A rudder shaft inside a small submersible's dry tail gets its torque, 1.4 N m at peak, from a 20-tooth brass pinion of module 0.8 and 20° pressure angle, 4.5 mm wide, whose axis is 20 mm away. With the pinion's underside as datum, the shaft's 6.98 mm end reaches from 0.2 to 10.4 mm and has an M3 cross thread at 7.5 mm, and a plastic thrust washer faces it at 10.6 mm. The wheel has to turn the shaft without slip, keep it from being pulled outward and always go back at the same angle; each vehicle has four, which makes 100 a year.

A 20 mm centre distance and 20 teeth leave 30 for the wheel, a ratio of 1.5. At 1.4 N m the tooth force is 1.4 / 0.012 = 117 N, about 90 MPa at the root of a 4.5 mm wide tooth, which 42CrMo4 takes easily. The teeth are hobbed, and thinned by 0.05 mm for backlash.

A set screw on a round shaft could slip and would lose the angle. Instead an M3 cap screw goes across through the hub into the shaft's thread. It carries 1.4 / 0.0035 = 400 N, about 80 MPa in shear, and holds the shaft lengthwise too. Its 3.2 mm hole leaves it 0.1 mm of play each way, which at the flat is 0.1 / 7 or 0.8°. So that the wheel goes back at the same angle, it must be turned against the screw, always in the same direction, while the screw is tightened.

The 16 mm hub rises to 10.4 mm, 0.2 mm short of the washer. A flat 7 mm from the axis seats the screw's head, which clears the tops of the teeth by 0.25 mm and stays inside the tip circle. The bore is reamed to 7 mm. Blackening is enough in a dry tail.

The part in build123d (millimetres):

```python
"""Fin gear.

The heights below count from the vehicle's axis, 39.8 mm under the gear's underside; the finished part has its underside at z = 0.
"""

import math
from collections import namedtuple
from build123d import *

STEM_D = 10
GEAR_SEAT_D = 7
GEAR_MODULE = 0.8
GEAR_TEETH = 30
BACKLASH = 0.05
GEAR_R, GEAR_HUB_D = (39.8, 44.3, 50.2), 16  # underside, top of the teeth, top of the hub
GEAR_SCREW_R, GEAR_FLAT = 47.3, 7  # a cap screw on a flat of the hub goes across into the shaft
PITCHES = {2.5: 0.45, 3: 0.5, 4: 0.7, 5: 0.8, 6: 1, 9: 0.75, 10: 1, 12: 1, 14: 1}  # ISO 261; fine from M9 up
SIDES = (-1, 1)
AHEAD = (0, -1, 0)
UP = (0, 0, 1)
ON = (Align.CENTER, Align.CENTER, Align.MIN)


def facing(point, way):
    """A place with its z pointing the given way."""
    return Plane(origin=point, x_dir=(0, 1, 0) if abs(way[0]) > 0.5 else (1, 0, 0), z_dir=way).location


def outline(corners, origin=(0, 0)):
    """A polygon about an origin, rounded at the corners that give a radius."""
    points = [(c[0] - origin[0], c[1] - origin[1]) for c in corners]
    clockwise = sum(a[0] * b[1] - b[0] * a[1] for a, b in zip(points, points[1:] + points[:1])) < 0
    with BuildSketch() as sketch:
        Polygon(*(points[::-1] if clockwise else points), align=None)
        for point, corner in zip(points, corners):
            if len(corner) > 2:
                fillet(sketch.vertices().sort_by_distance((*point, 0))[0], corner[2])
    return sketch.sketch


def stepped(start, *steps, edge=0.5, bore=False):
    """Corners (radius, length) of a row of cylinders (diameter, end), with a chamfer on each outside edge."""
    sign, corners = -1 if bore else 1, []
    for k, (d, end) in enumerate(steps):
        r = d / 2
        for y, way, other in ((start, 1, k - 1), (end, -1, k + 1)):
            drop = sign * (d - steps[other][0]) / 2 if 0 <= other < len(steps) else edge
            size = min(edge, drop) if d else 0
            corners += [(r - sign * size, y), (r, y + way * size)][::way] if size > 0 else [(r, y)]
        start = end
    return [c for k, c in enumerate(corners) if k == 0 or math.dist(c, corners[k - 1]) > 1e-6]


class Turned(namedtuple("Turned", "outer inner grooves axis recesses", defaults=((), (), "Y", ()))):
    """A round piece: corners (radius, length[, radius of the arc that ends there]); grooves outside and recesses inside (start, width, root diameter)."""

    @property
    def origin(self):
        return self.outer[0][1]

    @property
    def place(self):
        return Pos(0, self.origin, 0) if self.axis == "Y" else Pos(0, 0, self.origin)


Bore = namedtuple("Bore", "at d depth kind", defaults=("drill",))
SINKS = {3: 4.2, 3.4: 6.8, 6.6: 13.5, STEM_D: 11.6}


def pilot(hole):
    """Diameter and depth of the drill that goes first."""
    if hole.kind in ("tap", "blind"):
        return round(hole.d - PITCHES[hole.d], 2), hole.depth + 1.6 * PITCHES[hole.d]
    if hole.kind in ("ream", "seal"):
        return round(hole.d - 0.2, 1), hole.depth + 0.6
    return hole.d, hole.depth


def local(holes, place):
    """Holes as seen from a piece's own origin."""
    return [hole._replace(at=place.inverse() * hole.at) for hole in holes]


def drill(holes, place=Pos()):
    """Cuts holes into the part that is being built."""
    for hole in local(holes, place):
        r, (core, deep) = hole.d / 2, pilot(hole)
        mouth = SINKS[hole.d] / 2 if hole.kind in ("sink", "seal", "chamfer") else r
        point = 0 if hole.kind in ("face", "blind", "back") else 0.3 * core
        corners = [(0, 1), (mouth, 1), (mouth, 0), (r, r - mouth), (r, -hole.depth), (core / 2, -hole.depth), (core / 2, -deep), (0, -deep - point)]
        revolve(hole.at * (Plane.XZ * outline(list(dict.fromkeys(corners)))), hole.at.z_axis, mode=Mode.SUBTRACT)


GEAR_SCREW = facing((0, -GEAR_FLAT, GEAR_SCREW_R), AHEAD)


def polar(r, angle):
    return r * math.cos(angle), r * math.sin(angle)


def gear_outline(teeth):
    """Involute teeth of 20 degrees, one of them on +x."""
    pitch, pressure = GEAR_MODULE * teeth / 2, math.radians(20)
    base, tip, root = pitch * math.cos(pressure), pitch + GEAR_MODULE, pitch - 1.25 * GEAR_MODULE

    def half(r):
        roll = math.acos(base / r)
        return (math.pi * GEAR_MODULE / 2 - BACKLASH) / (2 * pitch) + math.tan(pressure) - pressure - math.tan(roll) + roll

    with BuildSketch() as sketch:
        with BuildLine():
            for tooth in range(teeth):
                mid, step = math.tau * tooth / teeth, math.tau / teeth
                for k in SIDES:
                    Line(polar(root, mid + k * half(base)), polar(base, mid + k * half(base)))
                    ThreePointArc(*(polar(r, mid + k * half(r)) for r in (base, pitch, tip)))
                RadiusArc(polar(tip, mid - half(tip)), polar(tip, mid + half(tip)), -tip)
                RadiusArc(polar(root, mid + half(base)), polar(root, mid + step - half(base)), -root)
        make_face()
    return sketch.sketch


GEAR_BLANK = Turned(stepped(GEAR_R[0], (GEAR_MODULE * (GEAR_TEETH + 2), GEAR_R[1]), (GEAR_HUB_D, GEAR_R[2]), edge=0), axis="Z")
GEAR_HOLES = [Bore(Pos(0, 0, GEAR_R[2]), GEAR_SEAT_D, 12, "ream"), Bore(GEAR_SCREW, 3.2, 5)]

with BuildPart() as gear:
    extrude(gear_outline(GEAR_TEETH), GEAR_R[1] - GEAR_R[0], dir=UP)
    Cylinder(GEAR_HUB_D / 2, GEAR_R[2] - GEAR_R[0], align=ON)
    with Locations((0, -GEAR_FLAT - GEAR_HUB_D / 2, GEAR_R[1] - GEAR_R[0])):
        Box(GEAR_HUB_D, GEAR_HUB_D, GEAR_HUB_D, align=ON, mode=Mode.SUBTRACT)
    drill(GEAR_HOLES, GEAR_BLANK.place)

result = gear.part
```
